Please design the cover that a fitter pushes by thumb over finished wires on a punch-down block. Two sit side by side at 8.0 pitch, 4,000,000 a year. V-0, indoors.

Zero is the plane of the tower tips, midway between the two rows; heights run toward the block. The towers reach from x ±4.0 to ±8.1 and end at a band at height 6.0; from height 5.2 to the band a step on their outer faces reaches x ±8.4. Each cap covers slots at y ±2 in both rows. The slots are 0.75 wide at their floors, height 5.2, and hold insulated cores. A metal fork 0.4 thick stands across each slot at x ±6.2. Cut wire ends may stick out past the towers.

Each inner tower face has a recess at y 0, 1.9 long and 0.4 deep at its floor, height 2.4. A cable up to 5 mm lies between the rows; over the rear cap a fixed jaw at height 5.8 faces it, from y 3.0 outward. Maximum width 21, and 3 below the tips.

The cap must keep cores down on both sides of a fork, so it needs thin blades. I mould it in PA6 V0, which fills 0.7 well, with all walls and blades along the pull.

It is 18.6 x 7.8, leaving 0.2 to its neighbour. The floor is 1.4 thick and the end walls reach the band. V notches in them pass the cut wire ends.

Each blade is split by a 1.2 gap that clears the fork by 0.4 a side. The blades stop 1.2 short of the slot's floor, so a core can't climb out.

Two cheeks stand 5.5 apart and pass the cable. A nib on each clicks 0.2 into the tower's recess and lies there unstrained. The steel that forms its underside leaves a window in the floor.

Saddles at both ends dip to 1.1 above the tips. Against the jaw that leaves 4.7, which pinches a 5 mm jacket. A shallow dish with a pip marks the floor inside.

CAD program (FreeCAD, mm):

```python
"""Cap. Here z = 0 is the outside of its floor, 1.4 below the tower tips; z runs toward the block."""

from math import radians, sqrt, tan
import FreeCAD as App
import Part
from FreeCAD import Vector

WALL, EDGE_R, PLAY, DRAFT = 1.1, 0.3, 0.1, 0.6
LEAN = tan(radians(DRAFT))
TOWER_OUT = 8.1
ROW_X = 6.2
IDC_PITCH = 4
CAP_L, CAP_W, CAP_H, CAP_FLOOR, CAP_LAND = 18.6, 7.8, 7.4, 1.4, 0.6
DISH_D, DISH_DEEP, PIP_D, PIP_H = 4.6, 0.6, 0.8, 0.2
VEE_W, VEE_FLAT, VEE_Z = 1.9, 0.5, 5.6
BLADE_T, BLADE_GAP, BLADE_Z = 0.7, 1.2, 5.4  # the blades have the least wall that fills
CHEEK_X, CHEEK_T, CHEEK_L = 3.85, 1.1, 5.4
NIB_W, NIB_H, NIB_FOOT, NIB_CREST = 1.6, 0.4, 3.3, 4.2
SADDLE_T, SADDLE_Z, SADDLE_DIP = 1, 3.2, 0.7
UP = Vector(0, 0, 1)


def both(u):
    return (-u, u)


def mirrored(right):
    """The corners of a symmetric outline, from those of its right half."""
    return right + [(-x, *rest) for x, *rest in reversed(right)]


def flipped(shape):
    return shape.mirror(Vector(0, 0, 0), Vector(1, 0, 0))


def rectangle(length, width, x=0, y=0):
    a, b = length / 2, width / 2
    return [(x - a, y - b), (x + a, y - b), (x + a, y + b), (x - a, y + b)]


def polygon(points):
    return Part.Face(Part.makePolygon(points + points[:1]))


def across(outline, width):
    """A prism along y, centred, on an outline in x and z."""
    return polygon([Vector(x, -width / 2, z) for x, z in outline]).extrude(Vector(0, width, 0))


def drafted(outline, z, height, lean=LEAN, radius=0):
    """A prism with draft on a right-angled, counterclockwise outline; its inner corners open into cones."""
    points = [Vector(x, y, z) for x, y in outline]
    foot, top, faces = [], [], []
    for i, corner in enumerate(points):
        # Inward normals of the sides before and after the corner
        a = UP.cross(corner - points[i - 1]).normalize()
        b = UP.cross(points[(i + 1) % len(points)] - corner).normalize()
        turn = a.cross(b)
        center = corner + (a + b) * radius
        for ring, rise in ((foot, 0), (top, height)):
            inset, lift = rise * lean, UP * rise
            if radius > 0 or turn.z < 0:
                r = radius - inset
                arc = [center - a * r, center - (a + b) * (r / sqrt(2)), center - b * r]
            else:
                arc = [corner + (a + b) * inset] * 3
            ring.append([p + lift for p in arc])
        if radius > 0 or turn.z < 0:
            edge = Part.LineSegment(foot[i][0], top[i][0]).toShape()
            faces.append(edge.revolve(center, turn, 90))

    for i in range(len(points)):
        faces.append(polygon([foot[i - 1][2], foot[i][0], top[i][0], top[i - 1][2]]))
    for ring in (foot, top):
        edges = []
        for i, (start, middle, end) in enumerate(ring):
            edges.append(Part.LineSegment(ring[i - 1][2], start).toShape())
            if start.distanceToPoint(end) > 1e-6:
                edges.append(Part.Arc(start, middle, end).toShape())
        faces.append(Part.Face(Part.Wire(edges)))

    solid = Part.makeSolid(Part.makeShell(faces))
    if solid.Volume < 0:
        solid.reverse()
    return solid


def nib_windows():
    # The steel that forms the underside of each nib leaves a window in the cap's floor
    return [
        drafted(rectangle(WALL, NIB_W + 2 * PLAY, x), 0, NIB_CREST)
        for x in both(CHEEK_X - PLAY + WALL / 2)
    ]


end, grip, slots = CAP_L / 2, TOWER_OUT + PLAY, both(IDC_PITCH / 2)
cap = drafted(rectangle(CAP_L, CAP_W), 0, CAP_H, radius=EDGE_R)

# End walls, with a lead-in and a notch for each wire
cap = cap.cut(
    across(
        mirrored([(grip, CAP_FLOOR), (grip + (VEE_Z - CAP_FLOOR) * LEAN, VEE_Z), (end - CAP_H * LEAN - CAP_LAND, CAP_H)]),
        CAP_W,
    )
)
vee = polygon(
    [Vector(-end, y, z) for y, z in mirrored([(VEE_W / 2, CAP_H), (VEE_FLAT / 2, VEE_Z)])]
).extrude(Vector(2 * end, 0, 0))
for y in slots:
    cap = cap.cut(vee.translated(Vector(0, y, 0)))

# Stuffer blades on both sides of each fork, and the cheeks beside the cable
near, far = IDC_PITCH / 2 - BLADE_T / 2, IDC_PITCH / 2 + BLADE_T / 2
gap_in, gap_out = ROW_X - BLADE_GAP / 2, ROW_X + BLADE_GAP / 2
blade_end = grip + CHEEK_T / 2
half = [
    (CHEEK_X, near),
    (gap_in, near),
    (gap_in, far),
    (CHEEK_X, far),
    (CHEEK_X, CHEEK_L / 2),
    (CHEEK_X - CHEEK_T, CHEEK_L / 2),
]
blades = [drafted(half + [(x, -y) for x, y in reversed(half)], CAP_FLOOR, BLADE_Z - CAP_FLOOR)]
for y in slots:
    outline = rectangle(blade_end - gap_out, BLADE_T, (blade_end + gap_out) / 2, y)
    blades.append(drafted(outline, CAP_FLOOR, BLADE_Z - CAP_FLOOR))
cap = cap.fuse(blades + [flipped(blade) for blade in blades])

# A nib on each cheek snaps into a recess in its tower
cap = cap.cut(nib_windows())
nib = across(
    [(CHEEK_X - PLAY, NIB_FOOT), (CHEEK_X + NIB_H, NIB_CREST), (CHEEK_X - PLAY, BLADE_Z)],
    NIB_W,
)
cap = cap.fuse([nib, flipped(nib)])

# A saddle for the cable on each side, and a dish with a pip between them
side, seat = CAP_W / 2 - CAP_FLOOR * LEAN, CHEEK_X - CHEEK_T
rise = SADDLE_Z - CAP_FLOOR
hollow = drafted(rectangle(2 * seat, 2 * (side - SADDLE_T)), CAP_FLOOR, rise, lean=-LEAN)
saddles = drafted(rectangle(2 * CHEEK_X, 2 * side), CAP_FLOOR, rise).cut(hollow)
cap = cap.fuse(saddles)
left, right = Vector(-seat, -CAP_W / 2, SADDLE_Z), Vector(seat, -CAP_W / 2, SADDLE_Z)
dip = Part.Wire([
    Part.Arc(left, Vector(0, -CAP_W / 2, SADDLE_Z - SADDLE_DIP), right).toShape(),
    Part.LineSegment(right, left).toShape(),
])
cap = cap.cut(Part.Face(dip).extrude(Vector(0, CAP_W, 0)))
radius = (DISH_D**2 / 4 + DISH_DEEP**2) / (2 * DISH_DEEP)
dish = (
    Part.makeCylinder(DISH_D, CAP_FLOOR)
    .common(Part.makeSphere(radius).translated(Vector(0, 0, CAP_FLOOR - DISH_DEEP + radius)))
    .cut(Part.makeCylinder(PIP_D / 2, CAP_FLOOR - DISH_DEEP + PIP_H))
)
cap = cap.cut(dish)

result = cap.removeSplitter()
Part.show(result)
```
